Frame over the glass chamber of a balance: it ties four posts together, guides two side doors and carries a top door. 3,000 a year. Datum: chamber centreline x 0, bench z 0, y rearward.

Posts end at z 306: M4 screws from above at (±79.5, -46.5), (±75.5, 117.5), 2.6 mm pin holes at (±76.2, -41.8), (±76.5, 123.5).

Glass, 3 mm: doors at x ±83, top z 309.5, sliding rearward from y -41.5, 0.25 mm PTFE tape over them; fixed panes at y -50.5 and 123, 149 and 143 wide, top z 309.75.

The top door, 153 x 174 mm, 2 N, lies at z 317 from y -44 and slides back until its 18 mm knob disc, centred at y -26, is stopped; clear opening at least 100 mm.

Top frame: seats z 314.5, 2.2 mm screws from below at (±83, -20), (±83, 98). Its underside, z 320.5, is 0.5 mm over the top door and keeps it from tipping.

Grooves, ledges, pins and screw seats all have to keep their places to each other, so I mould them as one ABS frame.

The opening is 145 x 150.5 mm. Its rim rises to z 317, where the top door reaches 4 mm past the opening at each side. The knob's disc meets the rim at y 111.5, after 128.5 mm, and 123.5 mm of the opening is then clear.

By then the door's middle is at y 171.5. A rail at y 136.5 holds it up, and its front edge lifts with only 2 x 35 / 52 = 1.3 N. On the rim alone this would be 2 x 58 / 29 = 4 N, and the door would drag.

The side doors' grooves widen from 3.6 mm at the roof to 4.2 mm at the mouth. They are open at the rear, where the mould's halves shut on each other, and that needs 4 degrees. The top frame's screws sink into the groove roofs, clear of the glass.

CAD program (CadQuery, mm):

```python
"""Guide frame."""

from math import radians, tan
import cadquery as cq

DRAFT = 1
SHUT_OFF = 4


def pairs(*points):
    return [(side * x, *rest) for x, *rest in points for side in (-1, 1)]


GLASS = 3
GLASS_PLAY = 0.3
EDGE_PLAY = 0.7
GROOVE = GLASS + 2 * GLASS_PLAY
DOOR_X = 83
DOOR_Y = (-41.5, 127)
PANES = {"front": (-50.5, 149), "rear": (123, 143)}  # y, width
FRONT_PORT = (79.5, -46.5)
FRONT_PIN = (76.2, -41.8)
REAR_PORT = (75.5, 117.5)
REAR_PIN = (76.5, 123.5)
PINS, POST_PIN_D, POST_PIN_H, PORT_HOLE = pairs(FRONT_PIN, REAR_PIN), 2.6, 3, 4.1  # moulded pins keep each post square
PORTS = pairs(FRONT_PORT, REAR_PORT)
POST_TOP = 306
FRAME_WALL = 2.5
FRAME_OUTLINE = (-59.5, 139, 91.5, 91.5, (1.5, 0, 3), (9, 7))
GUIDE_OUTLINE = (-54.5, 132, 87, 87, (0, 0, 0), (7, 4))
GUIDE_OPENING = (-39, 111.5, 72.5, 72.5, (0, 0, 0), (6, 6))
FRAME_SCREWS = pairs((DOOR_X, -20), (DOOR_X, 98))
GROOVE_TOP, HUMP_TOP, PAD_TOP, RAIL_Y = 310.5, 312.5, 314.5, 136.5
LID_Z = 317
LID_W = 153


def outline(sizes, inset=0):
    """A plan outline of four bowed sides with round corners, drawn in by so much at front, side and rear."""
    y0, y1, x0, x1, bows, radii = sizes
    a, b = (x0 - inset, y0 + inset + bows[0]), (x1 - inset, y1 - inset - bows[2])
    corners = [(-a[0], a[1]), a, b, (-b[0], b[1])]
    plan = cq.Workplane("XY").moveTo(*corners[0])
    for q, bow in zip(corners[1:] + corners[:1], (*bows, bows[1])):
        plan = plan.sagittaArc(q, -bow) if bow else plan.lineTo(*q)
    wire = plan.close().val()
    for end, radius in zip(("<Y", ">Y"), radii):
        wire = wire.fillet2D(max(radius - inset, 0.8), cq.Workplane(obj=wire).vertices(end).vals())
    return wire


def block(x0, x1, y0, y1, z0, z1, angle=DRAFT):
    """A box that narrows from z0 to z1; a negative angle widens it."""
    w, h = abs(x1 - x0), abs(y1 - y0)
    d = 2 * abs(z1 - z0) * tan(radians(angle))
    return (
        cq.Workplane("XY", origin=((x0 + x1) / 2, (y0 + y1) / 2, z0))
        .rect(w, h)
        .workplane(offset=z1 - z0)
        .rect(w - d, h - d)
        .loft(ruled=True)
        .val()
    )


def peg(at, d, z0, z1, angle=DRAFT):
    """A round boss or core pin that narrows from z0 to z1; a negative angle widens it."""
    h, base, axis = abs(z1 - z0), cq.Vector(*at, z0), cq.Vector(0, 0, z1 - z0)
    if angle:
        return cq.Solid.makeCone(d / 2, d / 2 - h * tan(radians(angle)), h, base, axis)
    return cq.Solid.makeCylinder(d / 2, h, base, axis)


def tapered(sizes, z0, z1, inset0, inset1):
    ends = [outline(sizes, inset).moved(cq.Location((0, 0, z))) for z, inset in ((z0, inset0), (z1, inset1))]
    return cq.Solid.makeLoft(ends, True)


def group(solids):
    return cq.Workplane("XY").newObject(solids)


def guide_grooves():
    """All that is sunk into the guide frame from below."""
    cuts = [block(s * DOOR_X - GROOVE / 2, s * DOOR_X + GROOVE / 2, DOOR_Y[0] - 0.5, 140, GROOVE_TOP, POST_TOP - 1, -SHUT_OFF) for s in (-1, 1)]
    cuts += [block(-w / 2 - EDGE_PLAY, w / 2 + EDGE_PLAY, y - GROOVE / 2, y + GROOVE / 2, GROOVE_TOP, POST_TOP - 1, -DRAFT) for y, w in PANES.values()]
    return cuts + [peg(at, 4.6, HUMP_TOP, POST_TOP - 1, -DRAFT) for at in FRAME_SCREWS] + [peg(at, PORT_HOLE, HUMP_TOP, POST_TOP - 1, -0.5) for at in PORTS]


hump, rail, top = GROOVE / 2 + 2.3, LID_W / 2 - 1, POST_TOP + FRAME_WALL
frame = (
    cq.Workplane(obj=tapered(GUIDE_OPENING, POST_TOP, LID_Z, -2.3, -2.1))
    .union(group([block(-rail - 1, rail + 1, RAIL_Y - 2.2, RAIL_Y + 1, POST_TOP, LID_Z)]))
    .union(group([block(s * DOOR_X - hump, s * DOOR_X + hump, DOOR_Y[0] - 2.5, RAIL_Y, POST_TOP, HUMP_TOP) for s in (-1, 1)]))
    .union(group([block(-w / 2 - 2.7, w / 2 + 2.7, y - hump, y + hump, POST_TOP, HUMP_TOP) for y, w in PANES.values()]))
    .union(group([peg(at, 8.6, POST_TOP, HUMP_TOP) for at in PORTS]))
)

# the floor, trimmed to the outline once the roots on it are round
frame = frame.union(group([tapered(FRAME_OUTLINE, POST_TOP, top, -5, -5)]))
roots = cq.selectors.BoxSelector((-90, -60, top - 0.1), (90, 140, top + 0.1), boundingbox=True)
frame = frame.edges(roots).fillet(1)
frame = frame.union(group([peg(at, 8.8, top, PAD_TOP) for at in FRAME_SCREWS]))

limits = cq.Workplane(obj=tapered(GUIDE_OUTLINE, POST_TOP, LID_Z, 0, 0.2)).union(
    group([block(-rail, rail, GUIDE_OUTLINE[1] - 1, RAIL_Y, POST_TOP, LID_Z)])
)
frame = (
    frame.intersect(limits)
    .union(group([peg(at, POST_PIN_D - 0.1, POST_TOP, POST_TOP - POST_PIN_H) for at in PINS]))
    .cut(group(guide_grooves() + [tapered(GUIDE_OPENING, POST_TOP, LID_Z, 0.15, 0)]))
    .cut(group([peg(at, 2.4, HUMP_TOP, PAD_TOP, 0) for at in FRAME_SCREWS]))
)

result = frame
```
